- Holds the roller that carries the upper run of a rubber track.
- Stands on the flat top of the track frame, which is 147 mm wide. That top is the datum.
- Roller: 100 mm diameter, 138 mm long over its end sleeves, axis crosswise and 79.7 mm above the datum. An M10 bolt runs through its hollow axle and clamps the sleeves.
- The track's inner face passes 129.7 mm above the datum and may sag a little.
- With the roller out, a 6 mm hexagon key must reach a screw that lies on the same axis, further inboard.
- Load: about 7 kg of track; allow five times that for jolts, 340 N.
- Mud packs around it. 600 needed a year.

The load is small; what matters is a fork that clamps the roller's sleeves and stays clear of the track. One piece of 4 mm S235, laser-cut and folded to a U, gives both cheeks and the foot.

Inside it is 139 mm wide, so the roller slides in with 0.5 mm on each side, and the bolt springs the thin cheeks shut. Outside it is 147 mm, flush with the frame's top, to which the 70 mm long foot is welded.

Each cheek narrows to 44 mm at its top, and leaves at least 16.5 mm of steel around the 11 mm hole. The cheeks end 102 mm up, 28 mm below the track. There are 26 mm between roller and foot for mud to work out. The same 11 mm holes let the key through.

The model, in CadQuery:

```python
"""Carrier bracket."""

import math
import cadquery as cq

CLEAR = {5: 5.5, 6: 6.6, 8: 9, 10: 11, 12: 13.5}
PRESSING = 4
ROLLER_R = 50
IDLER_Y, IDLER_Z, IDLER_R = -455, 192, 85
SPROCKET_Y, SPROCKET_Z, SPROCKET_R = 546, 224, 96
CARRIER_Y = 26  # the roller's axis lies in line with the screw further inboard, which a key reaches through the bracket's holes
TOP_RUN = math.atan2(SPROCKET_Z - IDLER_Z, SPROCKET_Y - IDLER_Y) + math.asin((SPROCKET_R - IDLER_R) / math.hypot(SPROCKET_Y - IDLER_Y, SPROCKET_Z - IDLER_Z))
CARRIER_Z = IDLER_Z + (CARRIER_Y - IDLER_Y) * math.tan(TOP_RUN) + (IDLER_R - ROLLER_R) / math.cos(TOP_RUN)
WHEEL_HALF = 69
FORK_HALF = WHEEL_HALF + 0.5  # a wheel slides into its fork, and the through bolt springs the cheeks shut
CHANNEL_TOP = 168
CARRIER_FOOT, CARRIER_HEAD = 70, 44

x, rise = FORK_HALF + PRESSING, CARRIER_Z - CHANNEL_TOP
top, foot, head = rise + CARRIER_HEAD / 2, CARRIER_FOOT / 2, CARRIER_HEAD / 2

# the space between the cheeks, with the inside radii of the bends
inside = (
    cq.Workplane("XY", origin=(0, 0, PRESSING))
    .box(2 * FORK_HALF, 2 * CARRIER_FOOT, top, centered=(True, True, False))
    .edges("|Y and <Z")
    .fillet(PRESSING)
)

bracket = (
    cq.Workplane("YZ")
    .polyline([(-foot, 0), (foot, 0), (foot, 7 * PRESSING), (head, top), (-head, top), (-foot, 7 * PRESSING)])
    .close()
    .extrude(x, both=True)
    .edges("|X and >Z")
    .fillet(16)
    .edges("|Y and <Z")
    .fillet(2 * PRESSING)
    .cut(inside)
    .cut(cq.Workplane("YZ").center(0, rise).circle(CLEAR[10] / 2).extrude(2 * x, both=True))
)

result = bracket
```
